A benchtop laboratory instrument of up to 20 kg needs a floor, 1,000 a year, that stands on four M4 feet at x = -155 and 165, y = 35 and 360 mm (x from the case's middle, y forward from its back). It carries a 15 mm wide rail along x, centred on (-30, 55.75), with five M3 screws at 40 mm pitch, whose 58.8 mm carriage moves a 3 kg tower by 120 mm, and on the road a lock ties that tower to the walls 176 mm above the floor; the bracket of the tower's motor, with two M4 screws at x = 107, y = 42.75 and 68.75, and its home sensor, with an M3 screw at (28, 77.75); a bearing housing with four M4 threads on a 46 mm circle round (-30, 262); walls with M4 nuts at x = -178 and 129, y = 110, 235 and 360; and light ducts and posts. A cover's lips lie underneath, outside x = ±179.5, cooling air enters from below, road shocks reach 20 g, and the room is 389 mm wide, begins at y = 6 and ends at y = 405, or 397 beyond x = 136.

The rail takes its place from this plate; the bearing's housing has 0.25 mm of play round its screws, and is shifted into line before they are tightened. In a shock the tower pulls with 3 × 20 × 9.8 = 590 N. Its weight lies some 160 mm up, so it must travel locked: free, a shock from the front or the back would lever on the 15 mm wide rail with 590 × 0.16 = 94 N m, or 94 / 0.0075 / 5 = 2,500 N on each M3 screw, and a stainless one yields at about 2,260 N. As drawn, the lock holds only one way: its knob keeps the tower from going forward, with 590 × 160 / 176 = 536 N, but toward the back its screw can slide 8 mm through its sleeve, and the rail takes the 94 N m after all. So the lock must get a cap that is screwed onto the sleeve's rear end, over the knob, for the road, and stops the screw that way too. I choose 6.35 mm 6061-T6 plate: an M4 thread in it is 6.35/4 = 1.6 diameters long, so feet, cover and ducts need no nuts. Steel would weigh 2.9 times as much, and the whole instrument may weigh 20 kg at most.

A laser cuts the outline and the air slots, 7 mm wide with 7 mm bars between. The small holes are drilled, tapped and reamed in a jig, since pins need a true bore. Two 4 mm pins, 120 mm apart, line up the rail's edge; two more, 182.8 mm apart, stop the carriage after 182.8 - 4 - 58.8 = 120 mm.

The wall screws are countersunk from below, because on the left their heads reach over the cover's lip, which must lie flat. Beyond x = 133 the front edge steps back to y = 396, clear of the limit there.

The model, in CadQuery:

```python
"""Base. The case's back is y = 0 and its front lies toward -y, so the brief's y = 35 is -35 here; z = 0 is the underside."""

from math import radians, sin
import cadquery as cq

CLEAR = {3: 3.4, 4: 4.5}
PRESS = {2: 1.98, 3: 2.98, 4: 3.97, 8: 7.97}
SINK_D = 9.2
SHEET = 1.52
PLATE_T = 9.525


def grid(xs, ys):
    return [(x, y) for x in xs for y in ys]


def pattern(dx, dy, x=0, y=0):
    return grid((x - dx / 2, x + dx / 2), (y - dy / 2, y + dy / 2))


def cross_on(d):
    return pattern(d * sin(radians(45)), d * sin(radians(45)))


BASE_T = 6.35
BASE_W = 384
BASE_BACK = -9
BASE_FRONT = -404.5
BASE_NOTCH = (133, -396)
FEET = grid((-155, 165), (-35, -360))
BASE_VENT_X, BASE_VENT_W, BASE_VENT_ROWS = [-135 + 14 * k for k in range(16)], 7, ((-132, 42), (-382, 22))  # place and length of each row
COVER_SCREWS = grid((-185, 185), (-70, -381))
BOSS_X = (-178, 129)
WALL_SCREW_Y = (-110, -235, -360)
DUCT_SCREW_X = (-140, 60)
DUCT_SCREW_IN = 11
HOOD_L = 180
BULKHEAD_Y = -105
DECK_POSTS = [(-88, -400), (28, -400), (-155, -125), (95, -125)]
TABLE_AT = (-30, -262)
ROW_X = 58
HOUSING_SCREWS = cross_on(46)
HEAD_X = TABLE_AT[0] + ROW_X
CROSS = (-118, 2)
COLUMN_BACK = -24
COLUMN_FACE = COLUMN_BACK - PLATE_T
CROSS_RAIL = dict(length=178, w=15, h=10, pitch=40, holes=5, top=16, wide=32, long=58.8, bolts=pattern(25, 25), deep=4)  # miniature rail 15, long carriage
SADDLE = (54, 44.45, 38.1)
CROSS_Y = COLUMN_FACE - SADDLE[1] / 2
CROSS_MID = HEAD_X + sum(CROSS) / 2
BRACKET_SCREWS = grid((-13, 13), (-19,))
CROSS_MOTOR_X = 88
SENSOR_EYE = 6
RAIL_HOLES = lambda rail: [rail["pitch"] * (k - (rail["holes"] - 1) / 2) for k in range(rail["holes"])]
RAIL_STOPS = lambda rail, travel: [s * ((travel + rail["long"]) / 2 + 2) for s in (-1, 1)]
WALL_SCREWS = grid(BOSS_X, WALL_SCREW_Y)
CROSS_STOPS = [(CROSS_MID + d, CROSS_Y) for d in RAIL_STOPS(CROSS_RAIL, CROSS[1] - CROSS[0])]
CROSS_RAIL_SCREWS = [(CROSS_MID + d, CROSS_Y) for d in RAIL_HOLES(CROSS_RAIL)]
CROSS_RAIL_PINS = [(CROSS_MID + d, CROSS_Y + CROSS_RAIL["w"] / 2 + 2) for d in (-60, 60)]  # the rail is screwed down against two pins
CROSS_BRACKET_SCREWS = [(CROSS_MOTOR_X - z, CROSS_Y + x) for x, z in BRACKET_SCREWS]
CROSS_SENSOR = (HEAD_X, CROSS_Y - CROSS_RAIL["wide"] / 2 - SENSOR_EYE)
DUCT_SCREWS = grid(DUCT_SCREW_X, [TABLE_AT[1] + s * (HOOD_L / 2 + DUCT_SCREW_IN) for s in (-1, 1)]) + grid(DUCT_SCREW_X, (BULKHEAD_Y + SHEET + DUCT_SCREW_IN,))


w, (nx, ny) = BASE_W / 2, BASE_NOTCH
base = (
    cq.Workplane("XY")
    .polyline([(-w, BASE_BACK), (-w, BASE_FRONT), (nx - 8, BASE_FRONT), (nx, ny), (w, ny), (w, BASE_BACK)])
    .close()
    .extrude(BASE_T)
    .edges("|Z")
    .fillet(4)
)

for y, length in BASE_VENT_ROWS:
    base = (
        base.faces(">Z")
        .workplane(origin=(0, 0, 0))
        .pushPoints(grid(BASE_VENT_X, (y,)))
        .slot2D(length, BASE_VENT_W, 90)
        .cutThruAll()
    )

base = (
    base.faces(">Z")
    .workplane(origin=(0, 0, 0))
    .pushPoints(FEET + COVER_SCREWS + DUCT_SCREWS + CROSS_BRACKET_SCREWS)
    .hole(4)
    .pushPoints(CROSS_STOPS + CROSS_RAIL_PINS)
    .hole(PRESS[4])
    .pushPoints(CROSS_RAIL_SCREWS + [CROSS_SENSOR])
    .hole(3)
    .pushPoints([(TABLE_AT[0] + x, TABLE_AT[1] + y) for x, y in HOUSING_SCREWS])
    .hole(CLEAR[4])
    .pushPoints(DECK_POSTS)
    .hole(CLEAR[4])
)

# wall screws are sunk from below, where the workplane's y runs the other way
base = (
    base.faces("<Z")
    .workplane(origin=(0, 0, 0))
    .pushPoints([(x, -y) for x, y in WALL_SCREWS])
    .cskHole(CLEAR[4], SINK_D, 90)
)

result = base
```
